Hold a lithium pouch cell to a flat plastic floor inside a small car accessory.

- Cell: 7.7 g; body 20 x 27 mm and 6 mm thick. Its long edges are rounded at 1.8 mm radius, its lower end at 0.7 mm.
- The floor is flat under the whole cell. Guides stand beside the cell, not touching it.
- Up to 0.5 mm of height is free between cell and floor. A further 1.2 mm on the cell's other side is kept for swelling.
- In a 1 m fall the cell pulls with about 57 N (7.7 g at an estimated 750 g).
- The pouch may swell with age, and must not be pierced or pressed at a point.
- The cell may reach 78 °C in a parked car.
- 20,000 accessories a year, one cell in each.

The pouch needs an even, soft hold, so I use a pad of double-sided foam rather than a clip or hard glue.

The rounded long edges leave 20 - 2 × 1.8 = 16.4 mm of flat width. The pad is 16 mm wide and 22 mm long and grips only flat foil. Its corners are rounded at 2 mm, so they do not start to peel.

That gives about 349 mm². The fall's 57 N comes to 0.16 MPa, in a short shock. The adhesive has to be a grade that keeps its hold at 78 °C, which is to be tested with the cell.

At 0.5 mm the foam follows small unevenness in pouch and floor. It takes up all the free height and leaves the 1.2 mm for swelling whole. It is die cut from sheet.

The part in build123d (millimetres):

```python
"""Cell tape."""

from build123d import *

TAPE_T = 0.5
CELL_TAPE = (16, 22, 2)

with BuildPart() as tape:
    with BuildSketch():
        RectangleRounded(*CELL_TAPE)
    extrude(amount=TAPE_T)

result = tape.part
```
